Fine motor wires pass through a hollow steel journal in a robot's wrist and twist there with every move. This part keeps them off the steel. Depths run inwards from the journal's outer face.

- The journal's bore is 25 mm and 23.5 mm long. Its outer mouth widens to 29 mm over the first 2 mm.
- Screw heads on the outer face leave a circle of 38 mm free.
- The wires turn up to 125° each way and bend sideways over the outer mouth.
- They need a clear way of at least 20 mm.
- The part must stay in place without turning, and cover both edges of the steel.
- Grease is present.
- Yearly need: 400.

Wires that rub for years want a smooth, slippery wall, so the liner is turned from acetal.

It is 25.08 mm outside and is held by its press fit in the 25 mm bore. The squeeze is 0.08 / 25 = 0.3%, or about 9 MPa at a modulus of 2,800 MPa, which acetal bears. The bore is 22.5 mm, so the wall is only 1.3 mm and most of the way is left to the wires.

A flange 33 mm across and 1.25 mm thick lies on the outer face, inside the screw heads, and stops the liner when it is pressed in. The outer mouth opens from 22.5 to 28.5 mm in two slopes, because the wires bend there.

At the inner end the liner stands 0.5 mm out of the journal and covers its edge. Its bore has a small chamfer there too.

The part in FreeCAD (millimetres):

```python
"""Wrist liner."""

import FreeCAD as App
import Part
from FreeCAD import Vector

WALL = 6  # of the link that the output is screwed to


class Stub:
    """The hollow journal, bearing and seal opposite a reducer."""

    def __init__(self, bore, bearing_w, seal_w, flange):
        self.bore = bore
        self.bearing_w = bearing_w
        self.seal_w = seal_w
        self.flange = flange


SMALL_STUB = Stub(bore=25, bearing_w=7, seal_w=5, flange=3)
LINER_T, LINER_PRESS = 1.25, 0.08


def bearing_depth(stub):
    return 1.5 + stub.seal_w + stub.bearing_w


def liner_profile(stub, wall):
    """A bush that keeps the twisting loom off the steel of a stub. Both mouths are flared.

    z points outwards, and the stub's outer face lies on z = wall + stub.flange, here 9."""
    tip, seat, d, bore = -bearing_depth(stub) - 1.5, wall + stub.flange, stub.bore + LINER_PRESS, stub.bore - 2 * LINER_T
    top, flange = seat + LINER_T, stub.bore + 8
    return [(bore + 1, tip), (d - 0.5, tip), (d, tip + 1), (d, seat - 1.5), (d + 3, seat), (flange, seat), (flange, top - 0.4), (flange - 0.8, top), (bore + 6, top), (bore + 1.8, top - 1.2), (bore, top - 3.5), (bore, tip + 0.8)]


profile = liner_profile(SMALL_STUB, WALL)
points = [Vector(d / 2, 0, z) for d, z in profile]
face = Part.Face(Part.makePolygon(points + points[:1]))

result = face.revolve(Vector(0, 0, 0), Vector(0, 0, 1), 360)
Part.show(result)
```
